Needed: the seat on which a gantry rail rests and is clamped at each support, 1,080 a year.

It is welded on a levelling plate 230 mm across the rail and 250 mm along it. Measure from that plate's centre. Screw heads stand on the plate at 95 mm across and 105 mm along, and take up 11 mm round their centres. The rail's foot is 92 mm wide and lies in the middle.

Two clamps hold the foot, each by an M12 bolt 62 mm from the rail's centre line. The bolts reach 12 mm below the rail's underside, and may pull with 16 kN in a jam. Outside them, two steel blocks 68 mm long are welded on, from 86 to 111 mm out.

At the rail's ends the seat moves 42 mm along, so that it stays under the rail. One design must serve both places. A wheel brings 3.5 kN.

The bolts decide the thickness. They reach 12 mm down, so 12.7 mm plate tapped right through gives them a full diameter of thread and keeps their tips off the plate below. At 16 kN the thread in S235 is sheared at about 16,000 / (0.8 x π x 12 x 12) = 44 MPa, so no nuts are needed where a spanner could hardly reach.

Along the rail the seat is 80 mm long. The 68 mm blocks fit on it with 6 mm to spare at each end. Shifted by 42 mm, its edge comes to 82 mm, still 12 mm short of the screw heads. Across the rail it is 230 mm wide, which leaves a 4 mm ledge outside each block for the weld.

It is laser-cut, drilled, tapped and painted. The two M12 threads are its only machining.

CAD program (OpenSCAD, mm):

```openscad
// Rail pad.

$fn = 96;

T13 = 12.7;
CAP_W = 230;
RAIL_PAD_L = 80;
CLAMP_BOLT = 62;
eps = 0.01;

module holes(d, mouths, depth) {
    for (p = mouths)
        translate([p[0], p[1], p[2] - depth - eps])
            cylinder(d = d, h = depth + 2 * eps);
}

module flat(size, thickness, corner = 5) {
    linear_extrude(thickness)
        offset(r = corner)
            square([size[0] - 2 * corner, size[1] - 2 * corner], center = true);
}

difference() {
    flat([CAP_W, RAIL_PAD_L], T13);
    holes(12, [for (s = [-1, 1]) [s * CLAMP_BOLT, 0, T13]], T13);
}
```
